A load wheel in the tip of a pallet truck's fork hangs between two side arms, and this is one arm. They join a steel hub 34 mm in diameter and 127 mm long that rocks on the fork; from the hub's axis, with the fork lowered, the wheel's 20 mm axle lies 140 mm ahead and 13 mm up, and the floor 28 mm down. The wheel is 82 mm in diameter and needs 100 mm between the arms, which must not stand out past the hub's ends. Each arm takes 2.8 kN upward at the axle, swings down 55° at every lift, and has to keep the axle from turning or creeping out; 800 are made a year.

Between wheel and hub end there is 13.5 mm, so the arm is a 12 mm plate, laser-cut from S355 and welded to the hub with a little room left for the weld.

Its outline runs from a 26 mm radius round the hub to 20 mm round the axle. A full 26 mm under the hub would leave only 2 mm to the floor, so the lower edge is cut straight, 11 mm below the axis and 17 mm above the floor. The hub's hole therefore opens downward, and the weld follows the rest of it.

Just ahead of the hub the plate is 38 mm high. Bending there is 2,800 x 120 / 2,890 = about 116 MPa, a third of the yield stress.

The axle's hole is reamed in line with the opposite arm's after welding. A 5 mm cross hole can take a spring pin; one pin, in either arm, locks the axle.

The part in CadQuery (millimetres):

```python
"""Rocker arm. Open under the hub, to clear the floor."""

import math
import cadquery as cq

AXLE = (140, 13)
PIVOT_D = 20
HUB_D = 34
ARM_T = 12
PLAY = 0.04


def polar(radius, angle):
    return radius * math.cos(math.radians(angle)), radius * math.sin(math.radians(angle))


def lever(a, radius_a, b, radius_b):
    """Two round ends and the tangents between them."""
    way = math.degrees(math.atan2(b[1] - a[1], b[0] - a[0]))
    spread = math.degrees(math.acos((radius_a - radius_b) / math.dist(a, b)))

    def rim(centre, radius, angle):
        x, y = polar(radius, way + angle)
        return centre[0] + x, centre[1] + y

    return (
        cq.Workplane("XY")
        .moveTo(*rim(a, radius_a, spread))
        .threePointArc(rim(a, radius_a, 180), rim(a, radius_a, -spread))
        .lineTo(*rim(b, radius_b, -spread))
        .threePointArc(rim(b, radius_b, 0), rim(b, radius_b, spread))
        .close()
    )


floor = (
    cq.Workplane("XY")
    .polyline([(-40, -11), (-40, -40), (AXLE[0], -40), (AXLE[0], -11)])
    .close()
    .extrude(ARM_T)
)
cross_hole = (
    cq.Workplane("XZ")
    .center(AXLE[0], ARM_T / 2)
    .circle(5 / 2)
    .extrude(AXLE[0], both=True)
)

arm = (
    lever((0, 0), 26, AXLE, 20)
    .extrude(ARM_T)
    .cut(cq.Workplane("XY").circle(HUB_D / 2 + 0.15).extrude(ARM_T))
    .cut(floor)
    .cut(cq.Workplane("XY").center(*AXLE).circle((PIVOT_D + PLAY) / 2).extrude(ARM_T))
    .cut(cross_hole)
)

result = arm
```
